- Sweeps dust and chips off the flat top of a linear axis, ahead of its moving table.
- Datum: that top face, with three thin steel bands flush in it, the outer ones 77 mm across their outside edges.
- Sits in a recess of the table's end cap: 106 wide, 2.4 deep, open below, from 2 to 7 above the datum, with R2.6 at the upper corners. The table's end face closes it, except over each band, where a tunnel 20.5 wide opens through that face. A plastic band guide stands in each tunnel, its end 0.1 behind the face.
- Two round bosses, 8 across, stand in the recess at ±15.5, with their centres 7.5 above the datum, and R2.6 where they meet its top.
- Runs at up to 3 m/s, in both directions, with little drag; must not scratch the bands.
- Replaced when worn, with the cap off. 400 a year.

Felt wipes in both directions, holds a little oil and doesn't scratch the steel bands. It is cut from 3 mm sheet, so a spare costs little and needs no tool.

The recess is 2.4 deep, so the cap squeezes the felt by a fifth between and beside the three tunnels, over 44.5 mm of its width in all. That holds it without glue, and it comes out as soon as the cap is off. Its width of 106 mm fills the recess and covers all three bands with 14.5 mm to spare on each side.

Its height is 7.3 mm: 7 up to the top of the recess, and 0.3 that presses against the body. More would add drag; the 0.3 is there to take up wear.

Two round notches in the upper edge fit the bosses. They leave 3.8 mm of felt below them, so the wiping edge stays whole. The upper corners and the mouths of the notches are rounded like those of the recess.

CAD program (CadQuery, mm):

```python
"""Wiper. Its lower edge lies on y = 0, 0.3 below the datum; NIPPLE_Z and WIPER_TOP are counted from 60 below the datum."""

import cadquery as cq

NIPPLE_X = 15.5
NIPPLE_Z = 67.5
WIPER_W, WIPER_H, WIPER_T, WIPER_R = 106, 7.3, 3, 2.6
WIPER_TOP = 67
PORT_BOSS_D = 8
SIDES = (-1, 1)


def wiper_outline():
    """Notched round the bosses of the cap's oil ports."""
    return (
        cq.Sketch()
        .push([(0, WIPER_H / 2)])
        .rect(WIPER_W, WIPER_H)
        .reset()
        .push([(s * NIPPLE_X, NIPPLE_Z - WIPER_TOP + WIPER_H) for s in SIDES])
        .circle(PORT_BOSS_D / 2, mode="s")
        .reset()
        .vertices(">Y")
        .fillet(WIPER_R)
        .reset()
    )


wiper = cq.Workplane("XY").placeSketch(wiper_outline()).extrude(WIPER_T)

result = wiper
```
